The side covers of a robot are lowered onto upright studs in its frame, then slid until their seams line up. This small part joins a cover to one stud. Datum: the cover's inner face and the ledge from which the stud rises.

- Stud: 5 mm, its axis 19 mm in from the datum face.
- The cover must be able to shift 3 mm either way along the wall, but not rattle in or out.
- It is bonded to the plastic wall, which is nearly flat (1,500 mm radius); no fastener may show outside.
- Load: 110 N in or out, when somebody pushes or pulls the cover next to one stud.
- Indoors.
- 2,400 a year, twelve to a robot.

An L does this: one leg is bonded to the wall, and the other lies on the ledge with a slot for the stud. The slot is 12 × 5.4 mm, so a 5 mm stud can move 3.5 mm either way along the wall but only 0.2 mm across it.

I cut it from 3 mm 5052-H32 and bend it. The laser makes the slot in the same pass as the outline, and this alloy bends without cracking. Sawn angle would need the slot milled, 2,400 times a year.

Both legs are 30 mm long and the lug is 24 mm wide, which leaves 6 mm beside each end of the slot. The wide leg also spreads the glue. A 110 N pull acts low on it, and pull and peel together come to about 1 MPa on the leg's flat 24 × 24 mm, little for a structural adhesive.

CAD program (build123d, mm):

```python
"""Pin lug."""

from build123d import *

LUG_LEG = 30
LUG_T = 3
LUG_HOLE_AT = 19
PIN_LUG_W = 24
PIN_SLOT = (12, 5.4)


def shifted(line, by):
    """The open polyline that runs beside line, by to its left."""
    ways = [(Vector(b) - Vector(a)).normalized() for a, b in zip(line, line[1:])]
    lefts = [Vector(-w.Y, w.X) for w in (ways[0], *ways, ways[-1])]
    points = [Vector(p) + (a + b) * (by / (1 + a.dot(b))) for p, a, b in zip(line, lefts, lefts[1:])]
    return [(p.X, p.Y) for p in points]


def folded(line, t, radius=None):
    """The section of a sheet t thick that is bent along line, its middle; radius is the inside radius."""
    sides = shifted(line, t / 2), shifted(line, -t / 2)
    with BuildSketch() as section:
        Polygon(*sides[1], *sides[0][::-1], align=None)
        for k in range(1, len(line) - 1):
            turn = (Vector(line[k]) - Vector(line[k - 1])).cross(Vector(line[k + 1]) - Vector(line[k])).Z
            for side, more in zip(sides[:: 1 if turn > 0 else -1], (0, t)):
                fillet(section.vertices().sort_by_distance(side[k])[0], (radius or t) + more)
    return section.sketch


with BuildPart() as lug:
    with BuildSketch(Plane.YZ):
        add(folded([(LUG_LEG, LUG_T / 2), (LUG_T / 2, LUG_T / 2), (LUG_T / 2, LUG_LEG)], LUG_T))
    extrude(amount=PIN_LUG_W / 2, both=True)
    with BuildSketch(), Locations((0, LUG_HOLE_AT)):
        SlotOverall(*PIN_SLOT)
    extrude(amount=LUG_T, mode=Mode.SUBTRACT)

result = lug.part
```
